One of these a year carries the camera mast of a test rover on the front of its body. The mast is a tube 56 mm across, and its vertical axis is the datum. The body's front face lies 48 mm behind it; M6 screws come through that face from inside, 22 mm either side of the axis and 16 mm above and below mid-height, and stand out by 9 mm. A removable cap closes round the front of the mast, with M5 screws 35 mm either side and 16 mm above and below, which reach 10 mm past the axis. Mast, fittings and head pull with up to 35 N m on slopes and jolts. The next mast fitting starts 48 mm above mid-height.

The foot must hold the mast square to the body and let it come off forward. I mill it from one block of 6061-T6, so the half bore and the rear face are cut true to each other.

It is 56 mm high, as much as the mast is thick, which gives the tube a long seat. The front face stops 1 mm behind the mast's axis, so the cap can squeeze the mast. Behind the bore 20 mm of metal remain, room for four M6 threads 11 mm deep. They lie 32 mm apart in height, so 35 N m pulls on a pair with 1.1 kN, light work for M6.

The cap's four M5 threads sit in ears that reach 42 mm either side of the axis. Behind the ears the block tapers to 31 mm either side, where only the M6 screws need metal.

The part in build123d (millimetres):

```python
"""Mast foot."""

from build123d import *

PY = (0, 1, 0)
NY = (0, -1, 0)
PZ = (0, 0, 1)
CUT = Mode.SUBTRACT
PITCH = {2: 0.4, 3: 0.5, 4: 0.7, 5: 0.8, 6: 1, 8: 1.25, 10: 1.5}
SADDLE_GAP = 1
FRONT_Y = -398
FRONT_PANEL_T = 4
PANEL_Y = FRONT_Y - FRONT_PANEL_T
MAST_X = 183
MAST_Y = -450
MAST_D = 56
MAST_CLAMP_Z, MAST_CLAMP_H, MAST_BOLT_X, MAST_BOLT_Z = 757, 56, 35, 16


def corners_of(x, y, z):
    return [(i * x, j * y, z) for i in (-1, 1) for j in (-1, 1)]


def facing(spot, way):
    return Plane(origin=spot, z_dir=way).location


def outline(points, plane=Plane.XY, r=0):
    with BuildSketch(plane) as sketch:
        with BuildLine():
            Polyline(*points, close=True)
        make_face()
        if r:
            fillet(sketch.vertices(), r)
    return sketch.sketch


def prism(points, z0, z1, r=0, plane=Plane.XY, mode=Mode.ADD):
    extrude(outline(points, plane.offset(z0), r), z1 - z0, dir=plane.z_dir, mode=mode)


def pegs(d, spots, way, length, mode=Mode.ADD):
    with Locations(*[facing(p, way) for p in spots]):
        Cylinder(d / 2, length, align=(Align.CENTER, Align.CENTER, Align.MIN), mode=mode)


def disc(d, z0, z1, x=0, y=0, mode=Mode.ADD):
    pegs(d, [(x, y, z0)], PZ, z1 - z0, mode)


def tapped(m, spots, way, depth, kind="blind"):
    """Metric threads; kind: blind (drilled three pitches deeper), through, or cored (the stock has the hole)."""
    pegs(m, spots, way, depth, CUT)
    if kind == "blind":
        pegs(m - PITCH[m], spots, way, depth + 3 * PITCH[m], CUT)


FOOT_SCREWS = [(MAST_X + x, MAST_CLAMP_Z + z) for x, z, _ in corners_of(22, MAST_BOLT_Z, 0)]
MAST_STANDOFF = PANEL_Y - MAST_Y


def mast_bolts(y):
    return [(x, y, z) for x, z, _ in corners_of(MAST_BOLT_X, MAST_BOLT_Z, 0)]


half, h = MAST_BOLT_X + 7, MAST_CLAMP_H / 2
with BuildPart() as foot:
    prism([(-half, SADDLE_GAP), (half, SADDLE_GAP), (half, 20), (31, MAST_STANDOFF), (-31, MAST_STANDOFF), (-half, 20)], -h, h, 2)
    disc(MAST_D, -h, h, mode=CUT)
    tapped(5, mast_bolts(SADDLE_GAP), PY, 11)
    tapped(6, [(x - MAST_X, MAST_STANDOFF, z - MAST_CLAMP_Z) for x, z in FOOT_SCREWS], NY, 11)

result = foot.part
```
